In the sheet-steel truck of a circuit breaker, an interlock flap 40 mm wide and 6 mm thick stops a sliding bar, and two of these parts, one on each side of the bar, must hold the flap against the bar's push of 9.2 kN, shared equally, in either direction. Measured from the truck's floor and the inside of its rear wall, the flap's middle is 251 mm forward and its underside 10 mm up; when it lifts, its top rises to 26.5 mm at this part. The walls are 365 mm apart inside and 35 mm high, with 3 mm bend radii at the floor, and the housing lies 38 mm above the floor. A 5 mm pin must be driven sideways into the bar after assembly, 162.5 mm forward and 8.5 mm up. Yearly need: 3,000.

Each part takes 4.6 kN along the truck, so I make it a rib that runs the full 365 mm from wall to wall and is welded in. It spreads the push into the floor and stiffens the truck as well.

It is laser cut from 3 mm S355. The flap's edge bears on 3 x 6 mm, which gives 256 MPa; that is why I choose S355 over a milder steel. The window is 40.8 mm long, leaving 0.4 mm at each side of the flap, and reaches from 9 to 27 mm above the floor, 1 mm below the flap at rest and 0.5 mm above it when lifted. Strips of 9 and 8 mm remain below and above it.

An 8 mm hole lets the 5 mm pin through to the bar. The lower corners are rounded to 3 mm to sit in the truck's bends.

The part in FreeCAD (millimetres):

```python
"""Truck rib. One stands on each side of the sliding bar; their windows hold the flap against the bar's push.

y runs forward and z up; the inside of the truck's rear wall lies at y = -83, its floor at z = 9.
"""

import FreeCAD as App
import Part
from FreeCAD import Vector

REAR_Y = -86
PAN_T = 3
PAN_FRONT_Y = 285
PAN_Z = 6
PAN_RIM_Z = 44
TRAVEL = 200
SLIDE_PLAY = 0.4
STOP_PIN = (5, 16)
STOP_PIN_Z = 17.5
RIB_WINDOW_Z = (18, 36)
RIB_HOLE_D = 8
FLAP_W = 40
MAIN = (168, 168)


def block(xs, ys, zs):
    return Part.makeBox(xs[1] - xs[0], ys[1] - ys[0], zs[1] - zs[0], Vector(xs[0], ys[0], zs[0]))


def about(middle, width):
    return middle - width / 2, middle + width / 2


STOP_PIN_Y = PAN_FRONT_Y - PAN_T - TRAVEL - STOP_PIN[0] / 2

rear, fore, floor = REAR_Y + PAN_T, PAN_FRONT_Y - PAN_T, PAN_Z + PAN_T

rib = block(about(0, PAN_T), (rear, fore), (floor, PAN_RIM_Z))
bottom_corners = [
    e for e in rib.Edges
    if abs(e.CenterOfMass.z - floor) < 1e-3 and abs(e.Length - PAN_T) < 1e-3
]
rib = rib.makeFillet(PAN_T, bottom_corners)

window = block(about(0, 2 * PAN_T), about(MAIN[0], FLAP_W + 2 * SLIDE_PLAY), RIB_WINDOW_Z)
hole = Part.makeCylinder(RIB_HOLE_D / 2, 2 * PAN_T, Vector(-PAN_T, STOP_PIN_Y, STOP_PIN_Z), Vector(1, 0, 0))

result = rib.cut(window).cut(hole)
Part.show(result)
```
